Six laboratory balances with full carboys stand in a row on a 1,800 mm steel worktop. This part runs lengthwise under the sheet and carries it.

- It rests on two cross rails, each 40 wide, with centre lines 1,740 apart.
- The rails' upper faces are 778 above the floor; the underside of the worktop is at 818.
- The worst of three such parts takes 650 N, spread along its length. The front one instead carries a keyboard drawer, with 240 N on two hangers, about 100 and 790 from one end. The rear one has two more at the same places for the drawer's back, which add less than 20 N.
- The balances may tilt by 0.5° at most.
- Laboratory air, with splashes of acid and solvent.
- It is joined to a stainless frame for good.
- 15 a year.

The rails and the worktop leave exactly 40 in height, so I take 40 x 40 square tube and choose only the wall. With 2 mm, the bending moment is 650 N x 1,740 / 8 = 141 N m, and the stress about 40 MPa. Stiffness matters more: the middle sags 3.2 mm and the ends slope by 0.006 rad, or 0.34°, inside the 0.5° allowed.

It is 304, like the frame, so it can be TIG welded to it and stands the splashes. Cut to 1,780, it covers the full width of both rails and gives the weld a seat at each end. The flat underside takes the drawer's hangers anywhere without holes. The ends stay open, so no vent hole is needed for welding. The whole job is two square saw cuts.

The model, in build123d:

```python
"""Balance bearer."""

from build123d import *

TUBE, TUBE_WALL, TUBE_R = 40, 2, 3
NARROW = 30  # some other tubes of the frames are 30 x 40; this one is 40 x 40
SHEET = 2
TOP_Z = 820
SHELF_Z, CASTOR_H = 197, 155
DEPTH, INSET = 600, 10  # every table; the top stands out over the legs
BALANCE_L, LONG_L, SHORT_L = 1800, 1550, 690
LONG_X = 650
SHORT_X = 2210
LEG_L = TOP_Z - SHEET - CASTOR_H
BEARER_Z = TOP_Z - SHEET - TUBE / 2
RAIL_Z = BEARER_Z - TUBE
UPRIGHT_L = RAIL_Z - TUBE / 2 - SHELF_Z
VENT_D = 4  # lets the air out of a tube that is welded shut
LINK_Y = 120
BUSH_HOLE = 14.25
RIVET_HOLE = 6
LONG_TWINS = [950 + 265 * k for k in range(5)]
SHORT_TWINS = [2282 + 230 * k for k in range(3)]
DISTRIBUTOR_X = (1345, 2620)
DISTRIBUTOR_EAR = 70
DISPLAY_X = 2385
DISPLAY_EAR = 30
UP = (Align.CENTER, Align.CENTER, Align.MIN)
CUT = Mode.SUBTRACT


def rod(start, end, d, mode=Mode.ADD):
    """A round bar, or a bore, from one point to another."""
    way = Vector(end) - Vector(start)
    with Locations(Plane(start, z_dir=way)):
        Cylinder(d / 2, way.length, align=UP, mode=mode)


def square_tube(length, holes, width=TUBE):
    """Tube along x about its middle; holes: (point on its face, way in, diameter, depth)."""
    with BuildPart() as tube:
        with BuildSketch(Plane.YZ):
            RectangleRounded(width, TUBE, TUBE_R)
            RectangleRounded(width - 2 * TUBE_WALL, TUBE - 2 * TUBE_WALL, TUBE_R - TUBE_WALL, mode=CUT)
        extrude(amount=length / 2, both=True)
        for at, way, d, depth in holes:
            rod(at, Vector(at) + Vector(way) * depth, d, CUT)
    return tube.part


def between_legs(length):
    return length - 2 * (INSET + TUBE)


def from_below(x, d, depth=2 * TUBE_WALL):
    return ((x, 0, -TUBE / 2), (0, 0, 1), d, depth)


LONG_MID, SHORT_MID = LONG_X + LONG_L / 2, SHORT_X + SHORT_L / 2
VENT = [from_below(0, VENT_D)]
LINK_HOLES = [((a * LINK_Y, -NARROW / 2, 0), (0, 1, 0), BUSH_HOLE, NARROW) for a in (-1, 1)]
TUBES = {  # length, holes, and the width of a narrow one
    "Leg": (LEG_L, []),
    "Upright": (UPRIGHT_L, VENT),
    "End rail": (between_legs(DEPTH), VENT),
    "Link rail": (between_legs(DEPTH), LINK_HOLES + VENT, NARROW),
    "Edge tube": (between_legs(LONG_L), [((0, NARROW / 2, 0), (0, -1, 0), VENT_D, 2 * TUBE_WALL)], NARROW),
    "Balance rail": (between_legs(BALANCE_L), VENT),
    "Long rail": (between_legs(LONG_L), VENT),
    "Long rear rail": (between_legs(LONG_L), [from_below(DISTRIBUTOR_X[0] - LONG_MID + a * DISTRIBUTOR_EAR, RIVET_HOLE) for a in (-1, 1)]),
    "Short front rail": (between_legs(SHORT_L), [from_below(DISPLAY_X - SHORT_MID + a * DISPLAY_EAR, RIVET_HOLE) for a in (-1, 1)]),
    "Short rear rail": (between_legs(SHORT_L), [from_below(DISTRIBUTOR_X[1] - SHORT_MID + a * DISTRIBUTOR_EAR, RIVET_HOLE) for a in (-1, 1)]),
    "Balance bearer": (BALANCE_L - 2 * INSET, []),
    "Long bearer": (LONG_L - 2 * INSET, [from_below(x - LONG_MID, BUSH_HOLE, TUBE) for x in LONG_TWINS]),
    "Short bearer": (SHORT_L - 2 * INSET, [from_below(x - SHORT_MID, BUSH_HOLE, TUBE) for x in SHORT_TWINS]),
}

result = square_tube(*TUBES['Balance bearer'])
```
